- Length zero for bars on a profile machine: the operator pushes the bar's end against it, then it sinks out of the way.
- Datum: y = 0 at the middle of the bed, z = 0 at the clamp decks on which the bar lies; raised position. It sinks 100 mm.
- Carried from behind by a lifting block with four M6 threads at z = 65, y = -135, -105, -75 and -45. The block spans y -164 to -16, z 54 to 76.
- Bars lie against fixed jaws whose faces are at y = -225.5; even a narrow bar must meet the stop.
- Bed beams fill the space beyond y = ±220 below z = -145. A rail's edge is at y = -246.5.
- Sliding clamps, z -135 to 0, also end their travel against it, raised or sunk.
- Push: 500 N. Chips and sharp bar ends.
- 80 a year.

The stop needs a flat, hard face that is light to lift. I laser cut it from 10 mm 6061-T6 and hard anodise it 40 µm against sharp bar ends.

The body is 430 mm wide, so it sinks between the beams with 5 mm each side. That alone would end at y = -215 and miss a thin bar at the jaws. A nose at the top reaches y = -230, 4.5 mm past the jaw faces. The nose is only 87 mm high: sunk, its underside is at z = -110, still 35 mm above the beams.

The top is at z = 77 raised and -23 sunk, clear of bars passing over. The 160 mm height keeps metal in front of the clamps in both positions.

Four screw heads sink 6.5 mm, 0.5 mm below the face. A narrow bar at the jaws pushes hardest on the plate: 500 N at deck level, 54 mm under the block and 61.5 mm beside it, so 82 mm from its corner. That is 41 N m. Even if only 100 mm of the plate's width carries it, 100 x 10 mm gives 25 N/mm², about a tenth of the yield strength of 6061-T6.

CAD program (OpenSCAD, mm):

```openscad
// Stop plate. Here z = 0 is its top edge, 77 mm above the clamp decks when raised; STOP_TOP and STOP_SCREW_Z are heights above the floor.

$fn = 96;
eps = 0.01;

function row(count, pitch, middle = 0) =
    [for (k = [0 : count - 1]) middle + (k - (count - 1) / 2) * pitch];

CLEAR = 6.6;
SINK = 11;
STOP_W = 430;
STOP_H = 160;
STOP_T = 10;
STOP_TOP = 1022;
STOP_NOSE = [15, 87];
STOP_R = 5;
LIFTER_DY = -90;
STOP_SCREWS = row(4, 30);
STOP_SCREW_Z = 1010;
STOP_SINK = 6.5;

// Clearance hole that sinks a cap screw's head.
module sunk(clear, sink, depth, through) {
    translate([0, 0, -through - eps])
        cylinder(d = clear, h = through + 2 * eps);
    translate([0, 0, -depth])
        cylinder(d = sink, h = depth + eps);
}

module panel(u0, u1, v0, v1) {
    translate([u0, v0])
        square([u1 - u0, v1 - v0]);
}

module outline() {
    reach = STOP_NOSE[0];
    drop = STOP_NOSE[1];
    offset(r = STOP_R) offset(delta = -STOP_R)
        offset(r = -STOP_R) offset(delta = STOP_R)
            union() {
                panel(-STOP_W / 2, STOP_W / 2, -STOP_H, 0);
                panel(-STOP_W / 2 - reach, 0, -drop, 0);
            }
}

module plate() {
    difference() {
        translate([-STOP_T, 0, 0])
            rotate([90, 0, 90])
                linear_extrude(height = STOP_T)
                    outline();
        for (y = STOP_SCREWS)
            translate([0, LIFTER_DY + y, STOP_SCREW_Z - STOP_TOP])
                rotate([0, 90, 0])
                    sunk(CLEAR, SINK, STOP_SINK, STOP_T);
    }
}

plate();
```
